- Job: close the rear of the chip space behind the table of a large milling machine, so that chips don't reach the tool store behind it.
- Datum: top of the two side tubes of the welded bed. The tubes are 200 mm wide and stand against the bed's walls; their corners are rounded to a radius of 25 mm.
- The walls' inner faces are 2,450 mm apart; their tops are 128 mm above the datum.
- Between the tubes, 2,050 mm is open underneath.
- On the table's side a 5 mm chip tray lies on the tubes, over this opening. It ends at the face of this part, and 30 mm short of each wall.
- A rubber trim will cover the top edge and add 8 mm. It should end level with the walls.
- Loads: a broom or shovel pushing with 100 N at the middle; now and then a foot, 1 kN down.
- Dry dust and chips, indoors. 12 a year.

The gap is long and low, so a single upright plate closes it: 2,450 mm long to meet both walls, and 120 mm high so that the trim brings it level with them. Its straight lower edge leaves two holes, though: beside each wall the tube's rounded corner makes a notch under the plate, 25 mm wide and up to 25 mm deep, and chips can pass there. So both notches are filled with sealant after painting, over the plate's full 8 mm; each takes about 1 cm³.

Sideways stiffness sets the thickness. At 8 mm, a push of 100 N at the middle bends the plate by 100 x 2,450³ / (192 x 210,000 x 5,120) = 7 mm. A 3 mm sheet would give 19 times as much and would need a folded rim. A foot on top is no problem: the flats of the tubes are 2,100 mm apart, and 1,000 x 2,100 / 4 over a section modulus of 19,200 mm³ is 27 MPa.

Plain S235 is enough at that stress, and it welds to the walls. The outline is a rectangle without holes, so it is only laser cut.

The part in CadQuery (millimetres):

```python
"""Rear sill, drawn lying flat: x runs along it from its middle, y is the height above the floor. The top of the side tubes is at y = 300."""

import cadquery as cq

PLATE = 25
BED_X = 1250
BED_Z = (50, 428)
END_T = 8
END_TOP = 420
TUBE_H = 250
WALL_IN = BED_X - PLATE
TUBE_TOP = BED_Z[0] + TUBE_H

# after painting, the notches between its ends and the tubes' rounded corners are filled with sealant, 8 mm thick
result = (
    cq.Workplane("XY")
    .box(2 * WALL_IN, END_TOP - TUBE_TOP, END_T)
    .translate((0, (TUBE_TOP + END_TOP) / 2, 0))
)
```
